At each corner of a flying robot's waist, a fan rail, an equipment deck and an upright plate have to be joined, and at the two front corners a lifting bar too; one shape should serve all four corners, eight pieces a year. Taking heights from the bar's axis and x outward from the robot's middle, the bar is 16 mm round and runs along x, the rail runs fore and aft at x = 59 to 63 and is 20 mm high with its middle at 21, and the deck's underside is at 36 with an M3 screw at x = 61. The plate stands square to the rail, 14.5 mm from the bar's axis and the deck's screw, with holes for 2.9 mm screws at x = 47 and heights of 17 and 30. A clamp collar on the bar, against the inner face of each front block, keeps it from sliding. Hanging puts 90 N from the bar on each front corner, and a fan lifts its rail there with about 45 N.

Three directions meet in one small place, so one block is simpler than a bracket. Printed in ABS at 60 % fill it needs no tooling for eight a year. It is 27 by 29 mm in plan and 48 mm high.

The rail lies in a closed slot with 0.2 mm of play on each side, so the fan's lift bears on the block itself. One 2.9 mm screw through the rail only keeps it from sliding. Below the slot a 16.3 mm bore takes the bar. The block is printed upright, and the top of that bore would sag, so it is carried up into a roof with sloping sides and a 6 mm flat top, which prints without supports. There are 2.4 mm between roof and slot. A 3.4 mm hole crosses the bore at x = 61. It stays empty: the collars hold the bar, which must not be drilled for a pin.

A threaded insert in the top takes the deck's M3 screw. The two pilots for the plate's screws are 10 mm deep and are repeated on the opposite face. With that symmetry the same block fits front and rear, left and right.

The model, in OpenSCAD:

```openscad
/* Corner block. Holds a rail and the lifting bar, and carries the deck; x from the robot's middle, y from the block's middle,
z from the floor under the standing robot, so that the bar's axis is at z = 635. */

$fn = 96;
eps = 0.01;

M3_CLEAR = 3.4;
M3_INSERT = 4;
PUSH = 0.2;  // clearance of a push fit in a printed piece
ST29_CLEAR = 3.2;  // thread-forming screws 2.9
ST29_PILOT = 2.3;

TOWER_Z = 671;
BLOCK_X = 40;  // inner face
BLOCK_W = 27;  // width
BLOCK_D = 29;  // depth
BLOCK_Z = 623;  // underside
BLOCK_SCREWS = [[47, 652], [47, 665]];
TUBE_D = 16;
TUBE_Z = 635;
RAIL_X = 59;
RAIL_T = 4;
RAIL_H = 20;
RAIL_Z = 656;

half = BLOCK_D / 2;
post = RAIL_X + RAIL_T / 2;
bore = TUBE_D / 2 + 0.15;
roof = [[5.7, TUBE_Z], [5.7, TUBE_Z + 5.7], [3, TUBE_Z + 8.4]];

module rod(d, z0, z1, at = [[0, 0]])
    for (p = at)
        translate([p[0], p[1], min(z0, z1)])
            cylinder(d = d, h = abs(z1 - z0));

// sketches in y and z, grows along x
module side() rotate([90, 0, 90]) children();

// sketches in x and z, grows along -y
module face() rotate([90, 0, 0]) children();

module body()
    translate([BLOCK_X, -half, BLOCK_Z])
        linear_extrude(TOWER_Z - BLOCK_Z)
            offset(r = 1.5) offset(delta = -1.5)
                square([BLOCK_W, BLOCK_D]);

module rail_pocket()
    translate([RAIL_X - PUSH, -half - eps, RAIL_Z - RAIL_H / 2 - PUSH])
        cube([RAIL_T + 2 * PUSH, BLOCK_D + 2 * eps, RAIL_H + 2 * PUSH]);

module tube_bore()
    side() {
        rod(2 * bore, BLOCK_X - eps, BLOCK_X + BLOCK_W + eps, [[0, TUBE_Z]]);
        // lets the bore print without supports
        translate([0, 0, BLOCK_X - eps])
            linear_extrude(BLOCK_W + 2 * eps)
                polygon(concat(roof, [for (i = [2:-1:0]) [-roof[i][0], roof[i][1]]]));
    }

difference() {
    body();
    rail_pocket();
    tube_bore();
    face() rod(M3_CLEAR, -half - eps, half + eps, [[post, TUBE_Z]]);
    rod(M3_INSERT, TOWER_Z - 4, TOWER_Z + eps, [[post, 0]]);
    side() {
        rod(ST29_CLEAR, RAIL_X, BLOCK_X + BLOCK_W + eps, [[0, RAIL_Z]]);
        rod(ST29_PILOT, RAIL_X - 10, RAIL_X, [[0, RAIL_Z]]);
    }
    for (j = [-1, 1])
        face() rod(ST29_PILOT, j * (half - 10), j * (half + eps), BLOCK_SCREWS);
}
```
